Needed: the end plates that join a hoe's toolbar to the two rods on which it slides sideways. One stands near each end of the rods.

Datum: lower front edge of the toolbar; y forward, z up.
- Toolbar: 100 mm square tube, 4 mm wall, corners rounded 8 mm, behind y = 0, from z = 0 to 100
- Rods: 35 mm diameter, at (115, 28) and (115, 153); their ends pass into the plate
- Cross tube between the two plates: 50 mm square, centred at (45, 155)
- Tool heads clamped under the bar reach forward to y = 34 and up to z = 14, and must slide past along the bar
- Load: 8 kN on each rod, along y, in opposite directions
- Outdoors, in soil and dust
- 10 a year

One flat profile reaches all the neighbours, so the plate is laser cut from 12 mm S355 and welded to the bar.

Its rear edge stands against the bar's front face from z = 22 upward and laps 25 mm over the top, which gives welds in two directions. Starting at 22 leaves 8 mm above the tool heads, so they can be moved along the bar without taking anything apart. Further forward, beyond their reach, the plate drops to z = -7 to surround the lower rod.

The rods' couple is 8 × 0.125 = 1.0 kN·m. Just in front of the bar the section is 12 × 145 mm, so the stress there is only 24 MPa, and the plate hardly gives. The joint itself is shorter, since the plate stands free above the bar: on the flat of the front face it runs from z = 22 to 92. If those 12 × 70 mm took the whole couple without help from the lap, the plate would see 102 MPa, still far below the 355 MPa at which S355 yields. Its welds would see more: fillets with a 4 mm throat, one on each side, carry 153 MPa of the 240 or so that they may. The weak spot is the bar's 4 mm wall. The plate's lower end pushes or pulls on it with about 1.0 / 0.07 = 14 kN, and it would fold at about 4π × 355 × 4² / 4 N = 18 kN. So the joint holds, but the wall can yield locally before that, and should be looked over for cracks at the lower end of the weld every season.

The rod holes are 35.3 mm, with at least 35 mm from their centres to the edges. The top edge, at z = 189, backs the whole end of the cross tube.

The model, in build123d:

```python
"""Carriage plate, drawn flat from the brief's datum: x here is the brief's y (forward), y is its z (up), and z runs through the thickness from its middle."""

from build123d import *

PIN_PLAY = 0.3
BAR = 100
BAR_Z = 612
MID_BAR_Y = 1450
GUIDE_D = 35
GUIDE_Y = 1665
GUIDE_Z = (640, 765)
CARRIAGE_T = 12
CUT = Mode.SUBTRACT


def outline(corners, plane=Plane.XY):
    """A sketch through corners (u, v), or (u, v, radius) where they are rounded."""
    if sum(a[0] * b[1] - b[0] * a[1] for a, b in zip(corners, corners[1:] + corners[:1])) < 0:
        corners = corners[::-1]
    with BuildSketch(plane) as sketch:
        Polygon(*[c[:2] for c in corners], align=None)
        for u, v, r in (c for c in corners if len(c) == 3):
            fillet(sketch.vertices().sort_by_distance((u, v, 0))[0], r)
    return sketch.sketch


def holes(points, d, plane=Plane.XY, reach=30):
    """Holes at points of a plane, reach deep to both sides of it."""
    with BuildSketch(plane) as sketch:
        with Locations(*points):
            Circle(d / 2)
    extrude(sketch.sketch, reach, both=True, mode=CUT)


with BuildPart() as plate:
    y, low, high = GUIDE_Y - MID_BAR_Y - BAR, GUIDE_Z[0] - BAR_Z, GUIDE_Z[1] - BAR_Z
    extrude(outline([(0, 22), (40, 22, 10), (70, low - 35, 10), (y + 35, low - 35, 20), (y + 35, high + 36, 20), (8, high + 36, 10), (-25, BAR), (0, BAR)]), CARRIAGE_T / 2, both=True)
    holes([(y, low), (y, high)], GUIDE_D + PIN_PLAY)

result = plate.part
```
